An optical encoder reads its disc across a gap of 1.6 mm, but the parts between them add up differently in each motor. This piece makes up the difference: it lies between a bracket's flat round nose, 58.9 mm across, and the encoder's base, inside a skirt of 59 mm bore, and is clamped by three M3 screws on a 52 mm circle at 30°, 150° and 280°. The 36 mm disc is already on the shaft and must pass through it, the height needed lies between 0.4 and 1.6 mm, the surroundings reach 105 °C, and 10,000 motors a year take one each.

Picking one flat ring from a set is quicker than adjusting screws, and it cannot drift afterwards. The set runs from 0.4 to 1.6 mm in steps of 0.1 mm, so the choice itself leaves at most 0.05 mm of error in the gap. The middle size is 1 mm.

I stamp it from 5052 sheet. One die pierces and blanks every thickness at a single stroke, and tumbling takes off the burrs that would spoil the height.

The outside, 58.8 mm, drops into the skirt with 0.1 mm a side. The 45 mm opening passes the disc with 4.5 mm to spare all round. It also leaves 1.8 mm of metal inside each 3.4 mm screw hole, against 1.7 mm outside, so the holes sit near the middle of the ring. Their uneven angles match the screws.

The part in FreeCAD (millimetres):

```python
"""Encoder shim."""

import math

import FreeCAD as App
import Part
from FreeCAD import Vector

CLEAR = {2.5: 2.9, 3: 3.4, 4: 4.5, 5: 5.5}
NOSE_D = 59
ENCODER_PCD = 52
ENCODER_ANGLES = (30, 150, 280)
SHIM_IN, SHIM_T = 45, 1  # picked from 0.4 to 1.6 in steps of 0.1, to set the optical gap of 1.6


def polar(radius, degrees):
    return Vector(radius * math.cos(math.radians(degrees)), radius * math.sin(math.radians(degrees)), 0)


ENCODER_SCREWS = [polar(ENCODER_PCD / 2, angle) for angle in ENCODER_ANGLES]


def make_ring(inside, outside, height):
    ring = Part.makeCylinder(outside / 2, height)
    return ring.cut(Part.makeCylinder(inside / 2, height + 2, Vector(0, 0, -1)))


shim = make_ring(SHIM_IN, NOSE_D - 0.2, SHIM_T)
for screw in ENCODER_SCREWS:
    shim = shim.cut(Part.makeCylinder(CLEAR[3] / 2, SHIM_T + 2, screw - Vector(0, 0, 1)))

result = shim
Part.show(result)
```
